A 90 W motor running at up to 1,500 r/min in either direction is cooled by this fan on its tail. The seat is a steel hub nose, 9 mm long, with a shoulder at its foot. There it is 18 mm in diameter, with one flat 8 mm from the axis; round and flat both taper in by 0.5° a side toward the free end. From that shoulder, taken as zero, the socket end of an M4 set screw stands out of the nose at 4.5 mm, opposite the flat, by about 1.5 mm. The screw is driven in after the fan is on.

The cover round it is 86.6 mm across inside. Its grille wall lies at 13.5 mm and joins the sides with a 4 mm inner radius. Screw heads end 1 mm behind the shoulder. Air enters through the grille and must leave outward at the rim, to flow back along the motor. The place is warm and dusty. Volume is 6,000 a year.

Because the motor runs both ways, the twelve blades are straight and radial. They stand on a closed back plate, which keeps the air from the grille moving outward. Glass-filled nylon, injection-moulded, stands the warmth and gives plate, blades and collar in one shot.

The fan is 79 mm across and 11 mm high. That leaves 3.8 mm at the sides of the cover and 2.5 mm at the grille. The blades' outer corners are cut back 4 mm to follow the cover's rounded edge. Plate and blade roots are both 1.6 mm thick, so they cool evenly in the mould.

A 22 mm collar fits the nose with 0.2 mm of play on the diameter, and a matching flat drives it. A 4.2 mm hole in the collar, drilled after moulding, lets the set screw through and then surrounds its socket end. This holds the fan against the shoulder without another fastener.

The model, in OpenSCAD:

```openscad
// Fan. The end of the set screw stands in a hole of the collar, and holds the fan against the hub's shoulder.

$fn = 180;

DRAFT = 0.5;
HUB_NOSE_D = 18;
HUB_FLAT = 1;
HUB_END = 158.5;
SET_SCREW_AT = 154;
FAN_AT = 149.5;
FAN_D = 79;
FAN_H = 11;
FAN_WALL = 1.6;
FAN_COLLAR_D = 22;
BLADES = 12;
BLADE_ROOT_D = 47;
FAN_PLAY = 0.2;
FAN_PIN_HOLE = 4.2;

FAN_COLLAR_H = HUB_END - FAN_AT - 0.5;
eps = 0.01;

// The fan's seat, with its driving flat toward -x.
module hub_nose(diameter, height) {
    slope = tan(DRAFT);
    difference() {
        translate([0, 0, -eps])
            cylinder(h = height + 2 * eps,
                     r1 = diameter / 2 + eps * slope,
                     r2 = diameter / 2 - (height + eps) * slope);
        translate([HUB_FLAT - diameter / 2, 0, 0])
            rotate([0, DRAFT, 0])
                translate([-diameter, -diameter, -1])
                    cube([diameter, 2 * diameter, height + 2]);
    }
}

// It slides on the hub's nose, whose flat drives it.
module fan_bore() {
    hub_nose(HUB_NOSE_D + FAN_PLAY, FAN_COLLAR_H);
}

module blade() {
    length = (FAN_D - BLADE_ROOT_D) / 2;
    height = FAN_H - FAN_WALL;
    inset = 2 * height * tan(2 * DRAFT);
    translate([(FAN_D + BLADE_ROOT_D) / 4 - 0.1, 0, FAN_WALL - eps])
        linear_extrude(height = height + eps,
                       scale = [1 - inset / length, 1 - inset / FAN_WALL])
            square([length, FAN_WALL], center = true);
}

module blades() {
    difference() {
        for (k = [0 : BLADES - 1])
            rotate([0, 0, (k + 0.5) * 360 / BLADES])
                blade();
        // The blades' outer corners, turned off
        rotate_extrude()
            polygon([
                [FAN_D / 2 + 1, FAN_H - 5],
                [FAN_D / 2 + 1, FAN_H + 1],
                [FAN_D / 2 - 5, FAN_H + 1]
            ]);
    }
}

module fan_moulding() {
    difference() {
        union() {
            cylinder(h = FAN_WALL, d = FAN_D);
            blades();
            cylinder(h = FAN_COLLAR_H,
                     r1 = FAN_COLLAR_D / 2,
                     r2 = FAN_COLLAR_D / 2 - FAN_COLLAR_H * tan(2 * DRAFT));
        }
        fan_bore();
    }
}

difference() {
    fan_moulding();
    translate([0, 0, SET_SCREW_AT - FAN_AT])
        rotate([0, 90, 0])
            cylinder(h = FAN_COLLAR_D / 2 + 1, d = FAN_PIN_HOLE);
}
```
